A loudspeaker faces out at the back of a karaoke microphone's drum, and this part covers it and the rest of the drum's side, except for a control panel at the front. Taking radii from the drum's axis and heights from its middle, it lies round a core of 36.8 mm radius, between two caps of 37.5 mm radius whose rims end 26.75 mm up and down; the panel's edges stand 43° to each side of the front, and beside each is a slot 0.7 mm wide that reaches in to 34.2 mm. It goes on from above before the top cap, must show no fastener, keep fingers off the cone, resist dents in indoor use and be at least a fifth open; 200,000 are needed a year.

A thin open skin that must not dent points to steel: DC01 sheet, 0.5 mm thick, painted silver. It is punched flat with cluster punches, then hooked at the ends and wrapped over a mandrel.

The holes are 0.9 mm, staggered, 1.6 mm apart up the drum and 1.4 mm round it. That gives 0.636 / (1.4 x 1.6) = 28% open, before paint takes a little. The webs are 0.7 mm, wider than the sheet is thick, so they survive punching.

Both ends turn in by 3 mm, with an inside radius of 0.5 mm, and slide down the slots beside the panel. The caps then close the way out, so no fastener is needed. At 53.3 mm high, the sheet clears each rim by 0.1 mm.

The hooks have about 0.1 mm of play to each side. The sheet might buzz at some notes, so first samples must be listened to. With 4,063 holes, punching is the slow step.

The part in FreeCAD (millimetres):

```python
"""Grille. Staggered columns of holes between two hooked ends."""

from math import asin, cos, degrees, radians, sin

import FreeCAD as App
import Part
from FreeCAD import Vector

SEAM = 0.1  # gap at joints that show
DRUM_R = 37.5
LIP_Z = 26.75
WRAP_Z = LIP_Z - SEAM
GRILLE_R, GRILLE_T = DRUM_R - SEAM, 0.5
HOLE_D, HOLE_PITCH, COLUMN_PITCH = 0.9, 1.6, 1.4
COLUMNS, ROWS = 125, 33
HOOK_L, HOOK_R = 3, 0.5  # ends turned in beside the panel
PANEL_ANGLE = 43  # to each side of the front
HOOK_ANGLE = PANEL_ANGLE + degrees(SEAM / GRILLE_R)
HOOK_LEG = HOOK_L - HOOK_R - GRILLE_T
GRILLE_ARC = 360 - 2 * HOOK_ANGLE - 2 * degrees(asin((HOOK_R + GRILLE_T) / (GRILLE_R - HOOK_R - GRILLE_T)))
COLUMN_ANGLE = degrees(COLUMN_PITCH / GRILLE_R)

Y_AXIS, Z_AXIS = Vector(0, 1, 0), Vector(0, 0, 1)


def sewn(*sectors):
    """One solid from the skins of its sectors, each with the turns at which it repeats."""
    faces = [
        face
        for skin, turns in sectors
        for axis, angle in turns
        for face in skin.rotated(Vector(), axis, angle).Faces
    ]
    shell = Part.Compound(faces)
    shell.sewShape()
    return Part.Solid(shell.Shells[0])


def grille_column(holes):
    direction = polar(1, COLUMN_ANGLE / 2)
    pins = [
        Part.makeCylinder(HOLE_D / 2, DRUM_R, Vector(0, 0, (row - (holes - 1) / 2) * HOLE_PITCH), direction)
        for row in range(holes)
    ]
    section = Part.makePolygon([
        Vector(GRILLE_R - GRILLE_T, 0, -WRAP_Z),
        Vector(GRILLE_R, 0, -WRAP_Z),
        Vector(GRILLE_R, 0, WRAP_Z),
        Vector(GRILLE_R - GRILLE_T, 0, WRAP_Z),
        Vector(GRILLE_R - GRILLE_T, 0, -WRAP_Z),
    ])
    strip = Part.Face(section).revolve(Vector(), Z_AXIS, COLUMN_ANGLE).cut(pins)
    return Part.Compound([
        face
        for face in strip.Faces
        if isinstance(face.Surface, Part.Cylinder) or abs(face.normalAt(0, 0).z) > 0.5
    ])


def polar(radius, angle):
    return Vector(radius * cos(radians(angle)), radius * sin(radians(angle)), 0)


def arc(start, middle, end):
    return Part.Arc(start, middle, end).toShape()


def line(start, end):
    return Part.LineSegment(start, end).toShape()


first = 90 - COLUMNS * COLUMN_ANGLE / 2
last = 90 - GRILLE_ARC / 2  # where the rim turns into the hook
rim = first - last
inner_r = GRILLE_R - GRILLE_T
turn_x = inner_r - HOOK_R
turn = Vector(turn_x, 0, 0)
inner_bend = Vector(turn_x, -HOOK_R, 0)
inner_tip = Vector(turn_x - HOOK_LEG, -HOOK_R, 0)
outer_tip = Vector(turn_x - HOOK_LEG, -HOOK_R - GRILLE_T, 0)
outer_bend = Vector(turn_x, -HOOK_R - GRILLE_T, 0)
outline = Part.Wire([
    arc(polar(inner_r, rim), polar(inner_r, rim / 2), polar(inner_r, 0)),
    arc(polar(inner_r, 0), turn + polar(HOOK_R, -45), inner_bend),
    line(inner_bend, inner_tip),
    line(inner_tip, outer_tip),
    line(outer_tip, outer_bend),
    arc(outer_bend, turn + polar(HOOK_R + GRILLE_T, -45), polar(GRILLE_R, 0)),
    arc(polar(GRILLE_R, 0), polar(GRILLE_R, rim / 2), polar(GRILLE_R, rim)),
    line(polar(GRILLE_R, rim), polar(inner_r, rim)),
])
end = Part.Face(outline).extrude(Vector(0, 0, 2 * WRAP_Z))
end.Placement = App.Placement(Vector(0, 0, -WRAP_Z), App.Rotation(Z_AXIS, last))
# all but the face that meets the first column, the farthest in x
hook = Part.Compound(sorted(end.Faces, key=lambda face: face.CenterOfMass.x)[:-1])
turns = [(Z_AXIS, first + k * COLUMN_ANGLE) for k in range(COLUMNS)]
sides = [(Y_AXIS, angle) for angle in (0, 180)]

result = sewn((grille_column(ROWS), turns[::2]), (grille_column(ROWS - 1), turns[1::2]), (hook, sides))
Part.show(result)
```
